Springs hold the open ball joints of a delta robot's rods together, and their hooks would saw at steel pins as the rods swing. This small part sits between hook and pin. The pin is 4.03 mm in diameter; along it, the part has 8 mm between the rod's end fitting and a retaining clip. The hook is of 1.6 mm round wire, 7.8 mm across inside, and pulls with 83 N at the middle of that space. The rod swings up to 43° each way, about four times a second, without lubrication, and the hook must not wander sideways. With 24 in each robot, 1,440 are used a year.

A dry bearing under a steady 83 N points to acetal: it slides on ground steel without grease. Over a 4 mm pin and 7.6 mm of width the pressure is 83 / (4 × 7.6) = 2.7 MPa, which is light for it.

The bore is 4.1 mm, so the bush turns on the pin and the hook can rest still in its groove. The rubbing then happens on the smooth pin, not under the wire. The 7.6 mm width leaves 0.4 mm of end play before the clip.

The groove has a radius of 1 mm for wire of 0.8 mm radius, and a root of 7.2 mm, which the 7.8 mm hook passes over. Shoulders of 9 mm diameter stand 0.9 mm above the root and keep the wire centred. Under the groove 1.55 mm of wall remains.

Each is turned from rod, drilled, and grooved with a round tool. That suits 1,440 a year without a mould.

The model, in OpenSCAD:

```openscad
// Spring bush.

$fn = 96;

SPRING_WIRE = 1.6;
PIN_D = 4;
// each hook lies in an acetal bush, which turns on the pin as the rod swings
BUSH_D = 9;
BUSH_W = 7.6;
BUSH_ROOT = 7.2;
BUSH_PLAY = 0.1;
BUSH_EDGE = 0.4;

module bush_section() {
    r = SPRING_WIRE / 2 + 0.2;
    bore = PIN_D + BUSH_PLAY;
    end = BUSH_W / 2;
    middle = BUSH_ROOT + 2 * r;

    difference() {
        polygon([
            [bore / 2, -end],
            [BUSH_D / 2 - BUSH_EDGE, -end],
            [BUSH_D / 2, -end + BUSH_EDGE],
            [BUSH_D / 2, end - BUSH_EDGE],
            [BUSH_D / 2 - BUSH_EDGE, end],
            [bore / 2, end]
        ]);
        // groove for the hook
        translate([middle / 2, 0])
            circle(r);
    }
}

rotate_extrude()
    bush_section();
```
